- This part holds a frameless motor's stator, the rotor's rear bearing and a brake inside a robot joint.
- z = 0 is the rear face of the plate it stands on. That plate has a recess 112 across and 1.5 deep, and six M6 threads on a 121 circle, from 30°.
- The joint's housing has an inner web, 8 thick with a 97 bore. The same M6 screws clamp it on top of this part's foot.
- Stator: 88 outside, bonded; iron from z = 7 to 33, windings from 0 to 40.
- Rear bearing: 37 outside, z = 41.5 to 48.5, free to slide, under a wave washer 1.5 high when free and 0.6 as fitted.
- Brake: seat at z = 51, pilot bore 36, three M4 on a 74 circle, from 0°.
- Motor leads leave at 120°, z = 38, through a 6 mm bush.
- Six screw heads, 8.5 across, pass on a 125 circle, from 10°.
- Torque: 333 N m through the foot, about 4 N m on the stator.
- 120 a year.

Stator, bearing and brake need a common axis, and the rotor runs in a small air gap, so I turn the casing from 6061 bar, and drill and mill it afterwards. Aluminium also carries the stator's heat to the housing.

The 88 bore ends in a shoulder at z = 33, which sets the stator's depth. The wall round it is 3.5 mm. It has little to carry, because the 333 N m passes through the foot: a flange only 3 mm thick, clamped between web and plate by the M6 screws.

Two spigots do the centring, 111.96 in the plate and 96.96 in the web. The bearing's bore has 0.03 of play, so the outer ring slides under its washer as the shaft warms. The rear wall is 9.5 mm thick, which houses the bearing and gives the M4 threads their length. A 1 mm spigot centres the brake. Six scallops in the flange clear the passing screws.

The model, in FreeCAD:

```python
"""Large motor casing. z starts at the face that the joint drives, so the brief's z = 0 is at 78.5 here."""

import math
import FreeCAD as App
import Part
from FreeCAD import Vector

CLEAR = {2: 2.4, 3: 3.4, 4: 4.5, 5: 5.5, 6: 6.6, 8: 9, 10: 11}
HEAD = {2: 3.8, 3: 5.5, 4: 7, 5: 8.5, 6: 10, 8: 13, 10: 16}  # ISO 4762
SLIP = 0.04
FLOAT = 0.03
LEAD_IN = 0.4
REGISTER = 1
FOOT_SCREWS = 6
FOOT_ANGLE = 10
SCALLOP = 10
MOTOR_LEAD_ANGLE = 120

# z runs from the driven face toward the cap
mount_m = 5
flange_t = 6
foot_pcd = 125  # its screws into the driven face
race_w = 18
cup_length = 40
plate_d = 131  # front plate and motor casing
plate_t = 14
recess_d = 112
case_pcd = 121
case_m = 6
case_t = 3
web_t = 8
stator_d = 88  # frameless motor
stator_length = 40
stack = 26
bearing = ("6805", 25, 37, 7, 28.8)  # name, bore, outside, width, inner ring
brake = (84, 18, 74, 4)  # outside, height, screw circle, screw
CASE_SCREWS = 6
LEAD_BUSH = 6

_, _, outside, width, _ = bearing
race_top = flange_t + race_w
hub_top = race_top + 0.5
gear_top = hub_top + cup_length
plate_top = gear_top + plate_t
recess_z = plate_top - 1.5
web_z = plate_top + case_t
web_top = web_z + web_t
casing_d = stator_d + 7
web_bore = casing_d + 2
stack_z = plate_top + (stator_length - stack) / 2
rear_z = plate_top + stator_length + 1.5
casing_top = rear_z + width + 2.5
brake_pilot = outside - 1
lead_z = rear_z - 3.5


def polar(r, angle):
    return r * math.cos(math.radians(angle)), r * math.sin(math.radians(angle))


def circle_of(pcd, count, start=None):
    return [polar(pcd / 2, (180 / count if start is None else start) + 360 / count * k) for k in range(count)]


def steps(outer, inner, lead_in=LEAD_IN):
    """The half section of a round piece from (diameter, z from, z to) steps outside and inside, with its edges chamfered."""
    rise = lambda rows: [Vector(d / 2, 0, z) for d, a, b in rows for z in (a, b)]
    points = rise(outer) + rise(inner)[::-1]
    section = []
    for before, p, after in zip(points[-1:] + points, points, points[1:] + points[:1]):
        a, b = (p - before).normalize(), (after - p).normalize()
        c = min(lead_in, round(min((p - before).Length, (after - p).Length) / 3, 1))
        if c and a.cross(b).y < -0.9:
            section += [p - a * c, p + b * c]
        else:
            section.append(p)
    return section


def turn(section):
    face = Part.Face(Part.makePolygon(section + section[:1]))
    return face.revolve(Vector(0, 0, 0), Vector(0, 0, 1), 360)


def scallops(z0, z1):
    # The middle of the scallops that let the joint's own screws and their key pass
    scallop_r = (foot_pcd - HEAD[mount_m] - 0.6 + SCALLOP) / 2
    r = SCALLOP / 2
    start, end = Vector(scallop_r, -r, z0), Vector(scallop_r, r, z0)
    arc = Part.Arc(start, Vector(scallop_r - r, 0, z0), end).toShape()
    sides = Part.makePolygon([end, end + Vector(SCALLOP, 0, 0), start + Vector(SCALLOP, 0, 0), start])
    slot = Part.Face(Part.Wire([arc] + sides.Edges)).extrude(Vector(0, 0, z1 - z0))
    return [slot.rotated(Vector(0, 0, 0), Vector(0, 0, 1), FOOT_ANGLE + 360 / FOOT_SCREWS * k) for k in range(FOOT_SCREWS)]


def motor_casing_section():
    foot, stack_top, seat_top = recess_z + 0.2, stack_z + stack, rear_z + width + 0.6
    return steps([(recess_d - SLIP, foot, plate_top), (plate_d, plate_top, web_z), (web_bore - SLIP, web_z, web_top), (casing_d, web_top, casing_top),
                  (brake_pilot - SLIP, casing_top, casing_top + REGISTER)],
                 [(stator_d, foot, stack_top), (stator_d - 2, stack_top, rear_z), (outside + FLOAT, rear_z, seat_top), (outside - 4, seat_top, casing_top + REGISTER)])


def motor_casing_holes():
    case_holes = [Part.makeCylinder(CLEAR[case_m] / 2, case_t, Vector(x, y, plate_top))
                  for x, y in circle_of(case_pcd, CASE_SCREWS)]
    brake_holes = [Part.makeCylinder(brake[3] / 2, casing_top - rear_z, Vector(x, y, rear_z))
                   for x, y in circle_of(brake[2], 3, 0)]
    return case_holes + brake_holes


def lead_hole():
    depth = 5.5
    base = Vector(*polar(casing_d / 2 - depth, MOTOR_LEAD_ANGLE), lead_z)
    return Part.makeCylinder(LEAD_BUSH / 2, depth + 1, base, Vector(*polar(1, MOTOR_LEAD_ANGLE), 0))


def make_motor_casing():
    casing = turn(motor_casing_section())
    for tool in scallops(plate_top, web_z) + motor_casing_holes() + [lead_hole()]:
        casing = casing.cut(tool)
    return casing.removeSplitter()


result = make_motor_casing()
Part.show(result)
```
